Second reduction gear in one side of a walking toy. Heights run along the axis from the toy's centre plane.
- Fixed pin, 1.0 mm across, up to height 5.8. End faces: a boss at 1.5 and a wall at 6.15.
- Driven by an 8-tooth gear, module 0.3, 20°, centres 6.27 mm apart, teeth at heights 2.5 to 5.37. Below those teeth it has a toothed disc of 4.1 mm radius, at heights 1.02 to 2.5. Ratio 4.25 to 1.
- Drives two 39-tooth gears, module 0.3, one on each side, centres 7.2 mm apart, teeth at heights 4.4 to 5.7. Below those teeth each has a neck of 1.6 mm radius, flaring to 1.9 mm above height 4.1.
- About 2,000 rpm, both ways, and 5 mN m at stall. Greased, indoors.
- Yearly need: 200,000.

A ratio of 4.25 from 8 teeth needs a 34-tooth wheel, and a 7.2 mm centre distance to 39 teeth leaves 9 teeth for the small gear. Both are moulded in one piece of nylon.

The wheel is 5.28 mm in radius, too large to lie level with the driven gears. It runs behind them at heights 2.85 to 3.95, and passes their necks with 0.32 mm to spare. The 9 teeth continue to height 5.8 and so cover the whole width of their mates.

The bore is 1.05 mm for the 1 mm pin. Only two 2.1 mm noses can touch the boss and the wall, which keeps rubbing close to the axis; total end play is 0.2 mm. The wider hub stops 0.6 mm below its nose, and the gate's stub stays on that shoulder. A shallow recess thins the wheel's web to 0.8 mm.

The part in build123d (millimetres):

```python
"""Spur gear. A 9-tooth gear with a large wheel behind the gears that it drives."""

import math
from build123d import *

DRAFT = 0.7
MODULE = 0.3
PRESSURE_ANGLE = 20
SHIFT = 0.3
BACKLASH = 0.06
SPUR_TEETH = 34
IDLER_TEETH = 9
GEAR_BORE_D = 1.05
HUB_D, NOSE_D, GATE_RELIEF = 3.8, 2.1, 0.6  # only the noses run against the boss and the wall; a gate's vestige stays below them
HUB_Y, GEAR_END_Y = 1.6, 6.05
SPUR_Y, STEP_END_Y = (2.85, 3.95), 5.8
SPUR_RECESS = 4.0
RECESS_DEEP = 0.3


def pitch_r(teeth):
    return MODULE * teeth / 2


def polar(r, degrees):
    return r * math.cos(math.radians(degrees)), r * math.sin(math.radians(degrees))


ON_FLOOR = (Align.CENTER, Align.CENTER, Align.MIN)


def post(d, z0, z1, places=((0, 0),), draft=DRAFT, mode=Mode.ADD):
    """Round bosses or holes along z: d across at z0, narrowing by the draft toward z1."""
    radii = d / 2, d / 2 - abs(z1 - z0) * math.tan(math.radians(draft))
    with Locations(*(Plane((*at, z0), z_dir=(0, 0, z1 - z0)) for at in places)):
        if draft:
            Cone(*radii, abs(z1 - z0), align=ON_FLOOR, mode=mode)
        else:
            Cylinder(d / 2, abs(z1 - z0), align=ON_FLOOR, mode=mode)


def hole(d, z0, z1, places=((0, 0),), lead=0.15, draft=0):
    """Holes with a lead-in at the mouth, z0."""
    post(d, z0, z1, places, draft, Mode.SUBTRACT)
    post(d + 2 * lead, z0, z0 + math.copysign(1.5 * lead, z1 - z0), places, 45, Mode.SUBTRACT)


def involute(angle):
    return math.tan(angle) - angle


def tooth_angle(teeth, r):
    """Half the angle that a tooth fills at radius r, in radians. Pinions are shifted out; wheels are shifted in, and bear the backlash."""
    pressure = math.radians(PRESSURE_ANGLE)
    more = 2 * MODULE * SHIFT * math.tan(pressure)
    thick = MODULE * math.pi / 2 + (more if teeth < 12 else -more - BACKLASH)
    base = pitch_r(teeth) * math.cos(pressure)
    return thick / (2 * pitch_r(teeth)) + involute(pressure) - involute(math.acos(min(base / r, 1)))


def gear_outline(teeth, z):
    """Involute teeth, the first one on +x. Wheels have their tips shortened, to clear the pinions' roots."""
    shift, addendum = (SHIFT, 1) if teeth < 12 else (-SHIFT, 0.9)
    root, tip = (pitch_r(teeth) + MODULE * (shift + height) for height in (-1.25, addendum))
    start = max(root, pitch_r(teeth) * math.cos(math.radians(PRESSURE_ANGLE)))
    flank = [(r, math.degrees(tooth_angle(teeth, r))) for r in (start, (start + tip) / 2, tip)]
    foot, step = flank[0][1], 360 / teeth
    with BuildSketch(Plane.XY.offset(z)) as outline:
        with BuildLine():
            for middle in (k * step for k in range(teeth)):
                for way in (-1, 1):
                    ThreePointArc(*(polar(r, middle + way * half) for r, half in flank))
                    if start > root:
                        Line(polar(root, middle + way * foot), polar(start, middle + way * foot))
                ThreePointArc(*(polar(tip, middle + way * flank[2][1]) for way in (-1, 0, 1)))
                ThreePointArc(*(polar(root, middle + a) for a in (foot, step / 2, step - foot)))
        make_face()
    return outline.sketch


def make_idler():
    with BuildPart() as gear:
        post(NOSE_D, HUB_Y, SPUR_Y[1], draft=0)
        post(HUB_D, HUB_Y + GATE_RELIEF, SPUR_Y[1], draft=0)
        extrude(gear_outline(IDLER_TEETH, SPUR_Y[1]), STEP_END_Y - SPUR_Y[1])
        post(NOSE_D, STEP_END_Y, GEAR_END_Y, draft=0)
        hole(GEAR_BORE_D, HUB_Y, GEAR_END_Y)
    return gear.part


idler = make_idler()
with BuildPart() as gear:
    extrude(gear_outline(SPUR_TEETH, SPUR_Y[0]), SPUR_Y[1] - SPUR_Y[0])
    post(2 * SPUR_RECESS, SPUR_Y[0], SPUR_Y[0] + RECESS_DEEP, draft=20, mode=Mode.SUBTRACT)
    post(GEAR_BORE_D, *SPUR_Y, draft=0, mode=Mode.SUBTRACT)
    add(idler)

result = gear.part
```
